One plate carries the two front arms of a 250 g folding quadcopter and closes its rain-tight electronics room; 300 a year. With x from the centreline and y toward the tail, 4 mm arm pins pass at (±37, 54), each clamped with 100 N on an 8 mm disc spring below and bearing 0.12 N m, and 4.5 mm bushes at (±27.2, 54); M2 spacers stand below at (±24.5, 66) and (±24.5, 158), 1.7 mm cover screws at x ±14.6, y 14, 57.5, 106 and 156, a 16 mm satellite receiver on a 2 mm foam pad at (0, 17), and a 30 × 40 mm computer rises through at (0, 131). Seals lie below from x 19.4 to 22 and above from 16.8 to 19.2, and 2 mm side plates start at (±20.3, −8), flare 4°, and bring 6 mm tabs 27 and 39 mm along and an ear over the first 12.8 mm.

The plate must be stiff at two ears, flat under two seals and light elsewhere. Phenolic laminate of 1.8 mm, routed from both sides, does this without tooling.

Across the pin hole and its spring seat, an ear is about 15 mm wide and has a section modulus of some 4.9 mm³. The 120 N mm give about 25 MPa there. The seat is only 0.36 mm deep, yet it takes about a fifth of that modulus.

A window lets the computer through. Its edge stays at x 16.5, so both seals rest on laminate all along. It bends round the cover screws and leaves 3.4 mm round each centre.

The nose must stay closed to rain, so it gets a pocket 1.2 mm deep instead of a window. The receiver's foam pad sits in it, on the remaining 0.6 mm, and holds the receiver 0.8 mm above the plate's top. The spacer screws are countersunk, and the side plates' tabs enter round-ended slots that a router cuts directly.

CAD program (FreeCAD, mm):

```python
"""Upper deck. z = 0 is the underside."""

import math
import FreeCAD as App
import Part
from FreeCAD import Vector

PLATE, DECK_T = 2, 1.8  # thickness of the side plates, and of this deck
SLOT_PLAY = 0.1
FRONT_PIVOT = (37, 54)
REAR_PIVOT = (36, 146)
EAR_W = 12.4
PIVOT_D = 4
PIVOT_HEAD_D = 8
DISC_FITTED = 0.36
WELL_D = PIVOT_HEAD_D + 0.3
DETENT_R = 9.8
DETENT_ANGLE = {True: 180, False: 212}  # front, rear: about the pivot, from outboard
BUSH_D = 4.5
NOSE_Y, NOSE_X = -9, 18.6
WAIST_X, LUG_X = 22.5, 27.6
WINDOW_X = 16.5
TAIL_Y, EYE_R = 163, 3.4  # end of the decks; laminate left round a screw
POCKET_DEEP = 1.2  # lightens the nose and keeps it closed
CHEEK_AT, CHEEK_FLARE, CHEEK_L = (20.3, -8), 4, 46
CHEEK_EARS = (12.8, 19.8)  # length above and below the decks
CHEEK_TABS, TAB_L = (27, 39), 6
SPACERS = [(s * 24.5, y) for y in (66, 158) for s in (1, -1)]
SINK_D = 4.5  # countersink for ISO 10642 M2
M2_CLEAR = 2.2
SCREW_CLEAR = 2
COLUMNS = [(s * 14.6, y) for y in (106, 156) for s in (1, -1)]
LUGS = [(s * 14.6, 57.5) for s in (1, -1)]  # screws that keep the cover down on its gasket
NOSE_PADS = [(s * 14.6, 14) for s in (1, -1)]  # screws that keep the cover's nose down on its gasket
COVER_SCREWS = NOSE_PADS + LUGS + COLUMNS


def posts(places, d, z0, z1):
    """Upright cylinders."""
    return [Part.makeCylinder(d / 2, z1 - z0, Vector(x, y, z0)) for x, y in places]


def outline(corners):
    """A face from corners (u, v) or (u, v, radius)."""
    points = [Vector(c[0], c[1], 0) for c in corners]
    bends = []  # start, middle and end of each corner's arc, or the sharp corner alone
    for i, (u, v, *radius) in enumerate(corners):
        p = points[i]
        if not radius:
            bends.append([p])
            continue
        r = radius[0]
        a = (points[i - 1] - p).normalize()
        b = (points[(i + 1) % len(points)] - p).normalize()
        angle = a.getAngle(b) / 2
        setback = r / math.tan(angle)
        middle = p + (a + b).normalize() * (r / math.sin(angle) - r)
        bends.append([p + a * setback, middle, p + b * setback])
    edges = []
    for i, bend in enumerate(bends):
        edges.append(Part.LineSegment(bends[i - 1][-1], bend[0]).toShape())
        if len(bend) == 3:
            edges.append(Part.Arc(*bend).toShape())
    return Part.Face(Part.Wire(edges))


def both_sides(half):
    return [*half, *[(-c[0], *c[1:]) for c in half[::-1]]]


def polar(r, degrees):
    return r * math.cos(math.radians(degrees)), r * math.sin(math.radians(degrees))


def on_cheek(along, out, side=1):
    """A point in plan, measured along a side plate from its front edge and outward from its inner face."""
    c, s = polar(1, CHEEK_FLARE)
    return side * (CHEEK_AT[0] + along * s + out * c), CHEEK_AT[1] + along * c - out * s


def about_pivot(front, r, degrees):
    """Both sides' points at a radius and angle from the pivots."""
    x, y = FRONT_PIVOT if front else REAR_PIVOT
    u, v = polar(r, degrees)
    return [(side * (x + u), y - v if front else y + v) for side in (1, -1)]


def fold_holes(front):
    """Diameter and places of the reamed holes for pivot pins and detent bushes."""
    return [(PIVOT_D, about_pivot(front, 0, 0)), (BUSH_D, about_pivot(front, DETENT_R, DETENT_ANGLE[front]))]


def round_eye(screw, edge):
    """Corners of a window's edge where it goes round a screw, toward the tail."""
    x, y = screw
    return [(edge, y - EYE_R, 1.7), (x - EYE_R, y - EYE_R, 2.8), (x - EYE_R, y + EYE_R, 2.8), (edge, y + EYE_R, 1.7)]


def cheek_slots():
    slots = []
    r, mid = (PLATE + SLOT_PLAY) / 2, PLATE / 2
    for side in (1, -1):
        for u in CHEEK_TABS:
            u0, u1 = u - TAB_L / 2, u + TAB_L / 2
            a, b, c, d, e, f = [Vector(*on_cheek(along, out, side), 0) for along, out in (
                (u0, mid + r), (u1, mid + r), (u1 + r, mid), (u1, mid - r), (u0, mid - r), (u0 - r, mid))]
            slots.append(Part.Face(Part.Wire([
                Part.LineSegment(a, b).toShape(),
                Part.Arc(b, c, d).toShape(),
                Part.LineSegment(d, e).toShape(),
                Part.Arc(e, f, a).toShape(),
            ])))
    return slots


def upper_pocket():
    return outline(both_sides([(15, -4.5, 2), *round_eye(NOSE_PADS[0], 16), (16, 49, 3)]))


px, py = FRONT_PIVOT
ear = CHEEK_EARS[0] + 0.1
half = [(NOSE_X, NOSE_Y, 1), (NOSE_X, NOSE_Y + 3, 1.1), (*on_cheek(3.5, -0.1), 1), on_cheek(ear, -0.1), (*on_cheek(ear, PLATE + 1.6), 1), (*on_cheek(CHEEK_L + 2, PLATE + 1.6), 4),
        (px + 5, py - EAR_W / 2, 4), (px + 5, py + EAR_W / 2, 4), (LUG_X, py + 7, 2), (LUG_X, SPACERS[0][1] + 2.5, 2.5), (WAIST_X, SPACERS[0][1] + 6, 3),
        (WAIST_X, SPACERS[2][1] - 6, 3), (LUG_X, SPACERS[2][1] - 2.5, 2.5), (LUG_X, SPACERS[2][1] + 2.5, 2.5), (WAIST_X, TAIL_Y, 3)]
(x, lug_y), tail_y = LUGS[0], COLUMNS[2][1]
window = [(x - EYE_R, 57, 2), (x - EYE_R, lug_y + EYE_R, 1.5), (WINDOW_X, lug_y + EYE_R, 3), *round_eye(COLUMNS[0], WINDOW_X), *round_eye(COLUMNS[2], WINDOW_X)[:2], (x - EYE_R, tail_y + 2, 2)]

up = Vector(0, 0, DECK_T)
part = outline(both_sides(half)).extrude(up)
part = part.cut(posts([on_cheek(ear - 0.7, -0.8, side) for side in (1, -1)], 2.2, 0, DECK_T))  # relief for the side plates' ears
part = part.cut(outline(both_sides(window)).extrude(up))
part = part.cut(upper_pocket().translated(Vector(0, 0, DECK_T - POCKET_DEEP)).extrude(Vector(0, 0, POCKET_DEEP)))
part = part.cut([slot.extrude(up) for slot in cheek_slots()])
for d, places in fold_holes(True):
    part = part.cut(posts(places, d, 0, DECK_T))
part = part.cut(posts(about_pivot(True, 0, 0), WELL_D, 0, DISC_FITTED))  # seats of the disc springs
part = part.cut(posts(COVER_SCREWS, SCREW_CLEAR, 0, DECK_T))
part = part.cut(posts(SPACERS, M2_CLEAR, 0, DECK_T))
sink = (SINK_D - M2_CLEAR) / 2  # depth of a 90 degree countersink
part = part.cut([Part.makeCone(M2_CLEAR / 2, SINK_D / 2, sink, Vector(x, y, DECK_T - sink)) for x, y in SPACERS])

result = part.removeSplitter()
Part.show(result)
```
